This link of a welding robot joins the shoulder to the elbow, and both gear units bolt to the same side of it. Their output faces lie in one plane with axes 615 mm apart: at the shoulder a 140 mm pilot with twelve M10 on 112 mm, at the elbow a 112 mm pilot with twelve M8 on 90 mm; peak torques are 1,900 and 1,000 N m, and the forearm's weight hangs 84 mm to the gear side of that plane. A diamond pin stands 9 mm out of each output face, on the screw circle and straight forward: 10 mm at the shoulder, 8 mm at the elbow. The screws' heads bear on hard steel rings 4 mm thick, 132 and 110 mm across, which spread their load over the arm. With the axes at zero, 6 mm pins enter the arm from the gear side, 28 mm behind and 121 mm above the shoulder axis, and 108 mm below the elbow axis. Two stop pins on the shoulder casting, in 32 mm sleeves 152 mm from its axis, reach from 36 mm on the gear side of the plane to 10 mm beyond it, and stop the arm by its flanks; in a crash at full speed they bend, at a moment of 1,300 N m at their root, and are renewed. On the gear side, two stop pins on the elbow sweep past at 108 mm radius, 25 to 42 mm from the plane, and must be caught below the elbow axis; on the other side an 18 mm cable bundle is clipped 200 and 440 mm above the shoulder axis, under a 290 x 88 mm cover centred 320 mm up. The shoulder motor has little torque to spare, and 1,500 are needed a year.

The load hangs to one side, so the arm is twisted as well as bent, and the shoulder has to lift it. That asks for a light closed box: A356 aluminium, sand cast round a core and heat-treated to T6, with 8 mm walls. The beam is about 67 mm deep. It is 220 mm wide at the shoulder, where the moment is greatest, and narrows to 144 mm below the elbow.

Each gear unit seats on a 20 mm web with a shallow pilot bore, and its screws come through from the far side. A lug 507 mm above the shoulder axis catches the stop pins; at peak torque it takes 1,000 / 0.108 = 9.3 kN. The shoulder's stop pins meet the beam's flanks about 105 mm above the shoulder axis, where the slope of the flanks leaves a lever of about 90 mm: 1,900 / 0.09 = 21 kN. In a crash the flank has to bend the pin, which it meets about 40 mm from its root: 1,300 / 0.04 = 32.5 kN. That is more than three times the lug's load, on an 8 mm wall, so the wall's bending there must be worked out for 32.5 kN before the pattern is made.

Two windows under the cover's seat hold the core in the mould and let its sand out, and the cover closes them afterwards. The gear seats, screw seats, cover seat and holes are machined; everything else stays as cast and painted.

CAD program (CadQuery, mm):

```python
"""Lower arm. The origin is on the shoulder axis, 84 mm to the gear side of the plane of the output faces; x points forward, y to the gear side, z up to the elbow."""

import math
import cadquery as cq

ARM_L = 615
STOCK = 3  # left on cast faces for machining
LEAD_IN = 0.6
O_RING_ROOM = 1.5  # for a cord of 2
CLIP_FOOT = 10  # from a cable to the screw of its P-clip
ZERO_PIN = 6  # a pin or key of this size passes from link to link when an axis stands at zero
DRILL_POINT = 140
PITCH = {4: 0.7, 5: 0.8, 6: 1}
CLEAR = {8: 9, 10: 11}


def outer_side(y, z):
    """A workplane that looks away from the gear side, with its y up the arm."""
    return cq.Workplane("XZ", origin=(0, y, z))


def gear_side(y, z):
    """A workplane that looks to the gear side, with its x forward."""
    return cq.Workplane(cq.Plane((0, y, z), (1, 0, 0), (0, 1, 0)))


def outline(points, inset=0, plane="XY", z=0):
    """A polygon with rounded corners (x, y, radius), given counterclockwise."""
    path = cq.Workplane(plane, origin=(0, 0, z))
    neighbours = zip(points[-1:] + points[:-1], points, points[1:] + points[:1])
    for k, (before, (x, y, *r), after) in enumerate(neighbours):
        start = corner = cq.Vector(x, y)
        if r:
            a = (corner - cq.Vector(*before[:2])).normalized()
            b = (cq.Vector(*after[:2]) - corner).normalized()
            normal_a, normal_b = cq.Vector(a.y, -a.x), cq.Vector(b.y, -b.x)
            both = normal_a + normal_b
            centre = corner - both * (r[0] / (1 + a.dot(b)))
            start, middle, end = [centre + n * (r[0] - inset) for n in (normal_a, both.normalized(), normal_b)]
        path = path.lineTo(start.x, start.y) if k else path.moveTo(start.x, start.y)
        if r:
            path = path.threePointArc(middle, end)
    return path.close()


def lofted(sections, ruled=False):
    """A body through outlines."""
    return cq.Workplane(obj=cq.Solid.makeLoft([section.val() for section in sections], ruled))


def slab(w, h, r, z0, z1, draft, x=0):
    """A rounded rectangle extruded from z0 to z1 with draft."""
    points = [(x - w / 2, -h / 2, r), (x + w / 2, -h / 2, r), (x + w / 2, h / 2, r), (x - w / 2, h / 2, r)]
    by = (z1 - z0) * math.tan(math.radians(draft))
    return lofted([outline(points, z=z0), outline(points, by, z=z1)], ruled=True)


def turned(*profile):
    """A half section (radius, z, corner radius) revolved about z."""
    return outline(profile, plane="XZ").revolve(360, (0, 0), (0, 1))


def placed(body, at):
    """Copies of a body at the points of a workplane."""
    return cq.Compound.makeCompound(at.eachpoint(lambda p: body.val().moved(p), True).vals())


def blend(casting, body, radius):
    """Joins a body to the casting, with a fillet all round where they meet."""
    joined = casting.union(body)
    seams = cq.Compound.makeCompound(joined.edges().vals()).cut(*casting.edges().vals(), *body.Edges())
    return joined.newObject(seams.Edges()).fillet(radius).clean()


def drill_tip(d):
    return d / 2 / math.tan(math.radians(DRILL_POINT / 2))


def bored(d, depth, fit=False):
    """A flat-bottomed bore; a fit has a lead-in."""
    r = d / 2
    mouth = [(r, -LEAD_IN), (r + LEAD_IN + 0.5, 0.5)] if fit else [(r, 0.5)]
    return turned((0, -depth), (r, -depth), *mouth, (0, 0.5))


def drilled(d, depth):
    return turned((0, -depth - drill_tip(d)), (d / 2, -depth), (d / 2, 0.5), (0, 0.5))


def stepped(d, depth, core, deep):
    """A hole that is opened to its size over a part of the drilled depth."""
    return turned((0, -deep - drill_tip(core)), (core / 2, -deep), (core / 2, -depth), (d / 2, -depth), (d / 2, 0.5), (0, 0.5))


def reamed(d, depth):
    return stepped(d, depth, d - 0.2, depth + 1)


def tapped(d, depth, pitch=None):
    pitch = pitch or PITCH[d]
    return stepped(d, depth, round(d - pitch + 0.01, 1), depth + 2.5 * pitch)


def machine(casting, tool, at):
    """Cuts a tool from the casting at each point of a workplane."""
    return casting.cut(placed(tool, at), clean=False)


# Reducers: output, flange, output bolts (circle, count, size, start)
J2_REDUCER = (140, 190, (112, 12, 10, 15))
J3_REDUCER = (112, 156, (90, 12, 8, 15))

ARM_BUNDLE = 18
CARRIER_Y = -84
J2_ZERO_R, J2_ZERO_ANGLE = 124, 103
ARM_INNER, ARM_PARTING, ARM_OUTER, ARM_WALL = -62, -88, -130, 8
ARM_ROWS = [(0, -110, 110), (85, -93, 93), (170, -85, 78), (260, -84, 68), (350, -84, 62), (440, -83, 61), (530, -84, 68), (ARM_L, -86, 84)]  # z, back, front
HUBS = [(0, 115, -50, J2_REDUCER), (ARM_L, 91, -60, J3_REDUCER)]  # z, radius, inner face, reducer
HUB_WEB = -104  # under the hard rings that carry the heads of the carrier screws
ARM_FACE = cq.Workplane(cq.Plane((-8, ARM_OUTER - 2, 320), (0, 0, 1), (0, -1, 0)))  # the cover's seat, x up the arm
STOP_RADIUS = 108  # of the J3 lug and its stops
zero_x, zero_z = math.cos(math.radians(J2_ZERO_ANGLE)), math.sin(math.radians(J2_ZERO_ANGLE))
ARM_ZERO_LUG = cq.Workplane(cq.Plane((J2_ZERO_R * zero_x, -52, J2_ZERO_R * zero_z), (zero_x, 0, zero_z), (0, 1, 0)))
ARM_STOP_LUG = gear_side(-44, ARM_L - STOP_RADIUS)


def arm_beam(wall=0):
    return lofted([outline([(back + 4, ARM_OUTER + 1, 14), (front - 4, ARM_OUTER + 1, 14), (front, ARM_PARTING + 6, 12),
                            (front - 34, ARM_INNER, 40),
                            (back + 24, ARM_INNER, 24), (back, ARM_PARTING + 5, 12)], wall, z=z) for z, back, front in ARM_ROWS])


# Skin
arm = arm_beam()
for z, radius, inner, (output, flange, output_bolts) in HUBS:
    hub, room, seat = gear_side(0, z), flange / 2 + 3, output_bolts[0] / 2 + 13
    boss = turned((0, ARM_OUTER), (radius - 2, ARM_OUTER, 12), (radius, ARM_PARTING), (radius - 1, inner, 3), (0, inner))
    arm = blend(arm, placed(boss, hub), 10)
    arm = arm.cut(placed(turned((0, CARRIER_Y + 3), (room, CARRIER_Y + 3, 6), (room + 1.5, -40), (0, -40)), hub))
    arm = arm.cut(placed(turned((0, ARM_OUTER - 5), (seat + 6, ARM_OUTER - 5), (seat, HUB_WEB - STOCK), (0, HUB_WEB - STOCK)), hub))
arm = blend(arm, placed(slab(290 + 6, 88 + 6, 24 + 3, -8, STOCK, 5), ARM_FACE), 3)
arm = blend(arm, placed(slab(44, 28, 6, -26, 0, 3).faces(">Z").edges().fillet(2), ARM_STOP_LUG), 4)
arm = arm.union(placed(slab(30, 28, 6, -18, 0, 5, x=-2).faces(">Z").edges().fillet(3), ARM_ZERO_LUG))

# Room inside the arm, with the windows under the cover
arm_room = arm_beam(ARM_WALL)
for z, radius, *_ in HUBS:
    arm_room = arm_room.cut(outer_side(0, z).circle(radius - 2).extrude(150))
for x in (-48, 48):
    arm_room = arm_room.union(placed(slab(76, 46, 20, -20, 30, 2, x=x), ARM_FACE))

casting = arm.cut(arm_room)

# Tooling holes, which then drain the hubs
for z, apart in ((0, 172), (ARM_L, 140)):
    casting = machine(casting, drilled(6.6, 52), outer_side(ARM_OUTER, z).pushPoints([(-apart / 2, 0), (apart / 2, 0)]))

# Cover seat, with the screws of the cover, the clips and the earth
casting = machine(casting, cq.Workplane().box(310, 110, STOCK + 1, centered=(True, True, False)), ARM_FACE)
casting = machine(casting, tapped(4, 14), ARM_FACE.pushPoints([(x, y) for x in (-105, 0, 105) for y in (-36, 36)]))
casting = machine(casting, tapped(6, 13), ARM_FACE.pushPoints([(x, ARM_BUNDLE / 2 + CLIP_FOOT) for x in (-120, 120)]))
casting = machine(casting, tapped(5, 13), ARM_FACE.pushPoints([(0, -21)]))

for z, radius, inner, (output, flange, (circle, count, size, start)) in HUBS:
    # Screw seat and carrier screws
    casting = machine(casting, bored(circle + 22, STOCK), outer_side(HUB_WEB - STOCK, z))
    casting = machine(casting, drilled(CLEAR[size], 25), outer_side(HUB_WEB, z).polarArray(circle / 2, start, 360, count))
    # Carrier seat and O-ring recess
    casting = machine(casting, bored(output, 3, fit=True), gear_side(CARRIER_Y + 3, z))
    casting = machine(casting, bored(64, O_RING_ROOM), gear_side(CARRIER_Y, z))
    # The diamond pin that clocks the carrier: between two screws, and of their size
    casting = machine(casting, reamed(size, 10), gear_side(CARRIER_Y, z).pushPoints([(circle / 2, 0)]))

# Grease ports
for z, *_ in HUBS:
    casting = machine(casting, tapped(10, 25, 1), outer_side(HUB_WEB, z))

# Zero pin holes
for lug in (ARM_ZERO_LUG, ARM_STOP_LUG):
    casting = machine(casting, reamed(ZERO_PIN, 10), lug)

result = casting
```
